- Keeps rain out of the holes behind a depth-camera bar on the front of an outdoor robot.
- The bar's flat back is 160 × 30 mm with 8 mm corners.
- It sits on a printed frame with a recess for this part: 154 × 24 mm, 5 mm corners, 1 mm deep. The rim round the recess touches the bar.
- From the recess's centre: two M4 screws at x = ±50, and a 14 mm cable hole at x = 14. The screws come from behind, through the recess's floor, 2 mm of PA12, into the bar.
- The screws must end up tight against the rim, not against this part.
- The face leans back 26°; IP65, −20 to 60 °C.
- 40 a year.

The recess fixes the outline, so what is left to choose is the material and how hard it is pressed. I use self-adhesive closed-cell foam, which takes up no water and stays in place while the bar is fitted.

The foam is 1.5 mm thick in a recess 1 mm deep. Tightening the screws squeezes it by a third, and then the bar meets the rim. Away from the screws, the squeeze is therefore the same on every robot.

At the screws, the rim alone can't ensure that. Their heads pull on the recess's 2 mm floor, which spans 24 mm: 200 N bends it in by about 0.6 mm, and an M4 at 1 N m pulls with over 1000 N, so with foam right up to the screws it would crush the foam. Each screw therefore passes through a stainless washer 12 mm across and 1 mm thick, as thick as the recess is deep, which carries the screw's force straight to the bar. The washers lie in 12.5 mm holes in the pad, which leave over 5 mm of foam on either side to keep the rain out. They are laid in with the frame face up, before the bar goes on.

The pad is 0.3 mm smaller than the recess all round, so it drops in without a fold. It has 12.5 mm holes for the two screws with their washers and a 14 mm hole for the cable and its plug.

It is laser cut from sheet, because 40 small pads a year don't pay for a cutting die. The foam must be free of chlorine, so neither neoprene nor PVC: under the laser, those give off hydrogen chloride, which harms lungs and machine.

CAD program (FreeCAD, mm):

```python
"""Sensor bar pad."""

import FreeCAD as App
import Part
from FreeCAD import Vector

WASHER_HOLE = 12.5  # for a washer 12 across and 1 thick, which carries the screw's force past the foam
PAD_T = 1.5
SENSOR_BAR = (160, 30, 20)
SENSOR_BAR_SCREWS = 100


def drill(shape, points, d, depth):
    """Plain holes, each down the -Z of its place."""
    holes = [Part.makeCylinder(d / 2, depth, Vector(x, y, PAD_T - depth)) for x, y in points]
    return shape.cut(holes)


def within(size, by):
    """Length, width and corner radius of a rounded rectangle that lies so far inside another."""
    return size[0] - 2 * by, size[1] - 2 * by, max(size[2] - by, 3)


# foam under the fitting, in a recess whose rim stops the fitting: outline, screws, way for the cable
size = within((*SENSOR_BAR[:2], 8), 3)
screws = [(-SENSOR_BAR_SCREWS / 2, 0), (SENSOR_BAR_SCREWS / 2, 0)]
way, d = (14, 0), 14

length, width, corner = within(size, 0.3)
foam = Part.makeBox(length, width, PAD_T, Vector(-length / 2, -width / 2, -PAD_T / 2))
foam = foam.makeFillet(corner, [e for e in foam.Edges if abs(e.CenterOfMass.z) < 1e-6])
foam = drill(foam, screws, WASHER_HOLE, 2 * PAD_T)
foam = drill(foam, [way], d, 2 * PAD_T)

result = foam
Part.show(result)
```
